When a 210 g indoor drone meets a wall at 2 m/s, something along each flank has to absorb 0.42 J, at worst on one rotor duct, and pass on no more than about 100 N. Each flank has two round ducts with 27.8 mm outer radius, centred at (35.6, ±31.4) mm from the craft's middle with the nose at -y; a wider rim limits the height to 17.5 mm, 4 mm bosses stand out from the rear duct at (50.4, 6.2) and from the front duct at (13.9, -50.9) and (37.1, -2.2), and at the front the camera's nose takes everything within 13 mm of the midline. The craft may be 160 mm wide and 165 mm long including an antenna that reaches 80 mm aft, and 4,000 pieces a year serve left and right alike.

Foam is the light way to stop a drone over a few millimetres. EVA, foamed in a closed mould, comes out with a skin and rounded edges.

The foam is 35 mm in outer radius, which is 7.2 mm thick on the duct, and this round is drawn out 8 mm sideways, so that it lies 15.2 mm thick along the flank. Over both sides the craft becomes 157 mm wide.

A plain ring 7.2 mm thick would miss the 100 N limit. Crushing 5 mm of it takes 0.42 J at 84 N on average, but a flat wall meets it first along a line, and the force climbs as the contact widens: even a foam that yields at a steady pressure peaks at 1.5 times the average, 126 N. EVA also stiffens as it is crushed: where its pressure rises in step with the depth, the peak is 2.5 times the average, 210 N. A peak of 100 N then allows 40 N on average, which takes 10.5 mm of crush. The flank's 15.2 mm has room for that, and a wall that meets it 30 degrees askew still finds 14.1 mm. The grade must be tested at that thickness, to take 0.42 J at a peak of no more than 100 N.

Toward the nose and the tail the foam stays 7.2 mm thick, and a wall that one duct meets there at 2 m/s still presses with more than 100 N. A full ring of 43 mm radius would be heavier, and beside the nose it would stand about 10 mm further forward, where a wide lens sees it.

One piece spans both ducts, with the waist between them blended at 20 mm radius so that it does not catch on edges. A three-cornered hole in the waist saves mass and leaves about 12 mm of foam outside it. The foam is soft enough to be pressed over the rear duct's boss, and is cut back about 1 mm clear of the front duct's two.

It is 16 mm tall and alike above and below, so the same piece turned over fits the other side. The front end stops 13.4 mm from the midline, clear of the nose.

CAD program (CadQuery, mm):

```python
"""Bumper."""

from math import cos, radians, sin
import cadquery as cq

ROTOR_X, ROTOR_Y = 35.6, 31.4
FRONT_HEADING = 154.5
WALL_R = 27.8
BOSS_ANGLES = (-67.5, -22.5, 22.5, 67.5)
BOSS_R = 29.2
FOAM_R, FOAM_H, FOAM_EDGE, FOAM_WAIST_R, FOAM_NOSE_X, FOAM_TAIL_ANGLE, FOAM_TIP_X = 35, 16, 1.2, 20, 13.4, 132, 40
FOAM_FLANK = 8  # the round is drawn out so far sideways, for the depth of crush that keeps a wall's force low
FOAM_HOLE = [(41, 0), (56.5, -7), (56.5, 7)]


def polar(r, angle, centre=(0, 0)):
    return centre[0] + r * cos(radians(angle)), centre[1] + r * sin(radians(angle))


FRONT, REAR = (ROTOR_X, -ROTOR_Y), (ROTOR_X, ROTOR_Y)
NOSE_BOSS = polar(BOSS_R, FRONT_HEADING + BOSS_ANGLES[-1], FRONT)


def make_bumper():
    """EVA foam round the two ducts of one side; the other side takes the same piece turned over."""
    front, rear = (
        cq.Workplane("XY")
        .center(x + FOAM_FLANK / 2, y)
        .slot2D(FOAM_FLANK + 2 * FOAM_R, 2 * FOAM_R)
        .extrude(FOAM_H)
        for x, y in (FRONT, REAR)
    )
    bumper = (
        front.union(rear)
        .edges("|Z")
        .filter(lambda e: abs(e.Center().y) < 0.01)
        .fillet(FOAM_WAIST_R)
        .faces("|Z")
        .edges()
        .fillet(FOAM_EDGE)
    )

    hole = (
        cq.Workplane("XY")
        .polyline(FOAM_HOLE)
        .close()
        .extrude(FOAM_H)
        .edges("|Z and <X")
        .fillet(2)
        .edges("|Z and >X")
        .fillet(3.4)
    )
    ducts = cq.Workplane("XY").pushPoints([FRONT, REAR]).circle(WALL_R).extrude(FOAM_H)
    inside = (
        cq.Workplane("XY")
        .polyline([
            (FOAM_NOSE_X, -2 * FOAM_R),
            (FOAM_NOSE_X, NOSE_BOSS[1] - 3),
            (FOAM_NOSE_X + 6, NOSE_BOSS[1] - 3),
            (FOAM_TIP_X, -ROTOR_Y),
            (FOAM_TIP_X, ROTOR_Y),
            REAR,
            polar(FOAM_R + 5, FOAM_TAIL_ANGLE, REAR),
            (-ROTOR_X, 2 * FOAM_R),
            (-ROTOR_X, -2 * FOAM_R),
        ])
        .close()
        .extrude(FOAM_H)
    )
    return bumper.cut(hole).cut(ducts).cut(inside)


result = make_bumper()
```
